Inside the top edge of a bonded steel door leaf we need a rail that the door's fittings hold on to. The skins are 1 mm and 38 apart inside. Upright edge pieces leave 648 between them. Below the rail comes foam.

x runs from the leaf's middle toward the hinges; depths are from the inside of the leaf's top edge.
- Outer side: a door closer on four M5 screws, at x 84 and 246, depths 13.5 and 32.5. It is screwed on after bonding.
- Inner side, all at depth 35: a lock plate's M6 screw at x -235 with loose 4 mm pins 50 to either side, and a door stop's M6 screws at x -126 and 208. Behind each M6 screw stands a threaded steel backing, 36 across the leaf and 46 high, welded into the rail.
- From above: a magnet case 10 across and 15 long, at x -80, mid-thickness.

The lock pulls with 1,800 N, the stop with up to 1,630 N. 600 a year.

The pull has to reach both skins, so I use a channel that touches both: web under the leaf's top edge, legs down along the skins. It is laser-cut and folded from 1.0 stainless 304, 38 wide outside. That leaves 36 between the legs, just what the backings need.

The legs are 50 deep, which takes in the backings' 46. Each has about 31,000 mm² of bonded face; the lock's 1,800 N is 0.06 MPa over one of them on average. The length is 647.6, a sliding fit between the edge pieces.

The two sides get different holes. The closer's four are 6.4, for M5 clinch nuts, because nobody can reach inside once the leaf is bonded. On the inner side all holes are 6.6: the screws pass freely and pull on the backings, not on thin sheet, and the pins stay loose. A hole of 11 in the web lets the magnet case in.

The model, in build123d:

```python
"""Top rail, drawn upside down: z is the depth from the inside of the leaf's top edge, and +y is the leaf's outer side."""

from build123d import *

HEIGHT = 2100
FLOOR = 27
ROOF_BAND = 100
EAVES = HEIGHT - ROOF_BAND
T = 1
LONG_BEND, LONG_R = 1200, 3  # longer bends, and all in the door frames, have this inside radius
FIT = 0.2  # gap at a corner, a bonded edge or a sliding fit
CLEAR = {3: 3.4, 4: 4.5, 5: 5.5, 6: 6.6, 8: 9, 10: 11}
CLINCH_HOLE = {4: 5.4, 5: 6.4, 6: 8.7}
FRAME_FACE = 33.5
STOP = 21.5
SOFFIT = EAVES - FRAME_FACE
LEAF_W, LEAF_H, LEAF_GAP = 690, 1930, 5
LEAF_T, SKIN, STILE, RAIL = 40, 1, 20, 50
LEAF_Y = FLOOR + LEAF_GAP + LEAF_H / 2
CORE_W = LEAF_W - 2 * (SKIN + STILE + FIT)
CLOSER_X = 165
CLOSER_Y = 1938
CLOSER_GRID = (162, 19)
LOCK_X = -235
LOCK_H = 38
LOCK_Y = SOFFIT - STOP - LOCK_H / 2
ARMATURE_PITCH = 100
TRACK_X = 41
TRACK_L = 352
TRACK_END = 18
REED_X = -80
REED_Z = -20
REED_D = 10
CUT = Mode.SUBTRACT


def grid(span, at=(0, 0)):
    """The four corners of a rectangle."""
    return [(at[0] + i * span[0] / 2, at[1] + j * span[1] / 2) for i in (-1, 1) for j in (-1, 1)]


def row(pitch, count):
    return [(k - (count - 1) / 2) * pitch for k in range(count)]


def armature_holes(y):
    """For its screw and its two guide pins."""
    return [(LOCK_X + x, y) for x in row(ARMATURE_PITCH / 2, 3)]


def track_holes(y):
    return [(TRACK_X + x, y) for x in row(TRACK_L - TRACK_END, 2)]


def folded(points, t, plane=Plane.XY, radii=None):
    """Section of bent sheet: one face follows the points, the metal lies on their left, inside radii are t unless given."""
    face = [Vector(p) for p in points]
    ways = [(b - a).normalized() for a, b in zip(face, face[1:])]
    left = [Vector(-w.Y, w.X) for w in (ways[0], *ways, ways[-1])]
    back = [p + (a + b) * t / (1 + a.dot(b)) for p, a, b in zip(face, left, left[1:])]
    with BuildSketch(plane) as section:
        with BuildLine():
            for side, corners in ((1, face), (-1, back)):
                at = corners[0]
                for corner, a, b, r in zip(corners[1:], ways, ways[1:], radii or [t] * len(ways)):
                    turn = a.cross(b).Z
                    reach = (r + t if turn * side > 0 else r) * abs(turn) / (1 + a.dot(b))
                    Line(at, corner - a * reach)
                    at = TangentArc(corner - a * reach, corner + b * reach, tangent=a) @ 1
                Line(at, corners[-1])
            Line(face[0], back[0])
            Line(face[-1], back[-1])
        make_face()
    return section.sketch


def channel(length, w, h, t):
    """A channel along y with its web on z = 0 and its legs up."""
    points = [(-w / 2, h), (-w / 2, 0), (w / 2, 0), (w / 2, h)]
    with BuildPart() as bent:
        extrude(folded(points, t, Plane.XZ, [LONG_R if length > LONG_BEND else t] * 2), length / 2, both=True)
    return bent.part


def pierce(points, d, plane=Plane.XY, reach=5):
    """Round holes through the sheet that lies at the plane."""
    with BuildSketch(plane) as holes:
        with Locations(*points):
            Circle(d / 2)
    extrude(holes.sketch, reach, both=True, mode=CUT)


def make_bottom_rail():
    with BuildPart() as rail:
        add(channel(CORE_W, LEAF_T - 2 * SKIN, RAIL, T), rotation=(0, 0, 90))
    return rail.part


top, side = LEAF_Y + LEAF_H / 2 - SKIN, LEAF_T / 2 - SKIN
with BuildPart() as rail:
    add(make_bottom_rail())
    pierce(grid(CLOSER_GRID, (CLOSER_X, top - CLOSER_Y)), CLINCH_HOLE[5], Plane.XZ.offset(-side))
    pierce(armature_holes(top - LOCK_Y) + track_holes(top - LOCK_Y), CLEAR[6], Plane.XZ.offset(side))
    pierce([(REED_X, REED_Z + LEAF_T / 2)], REED_D + 1)

result = rail.part
```
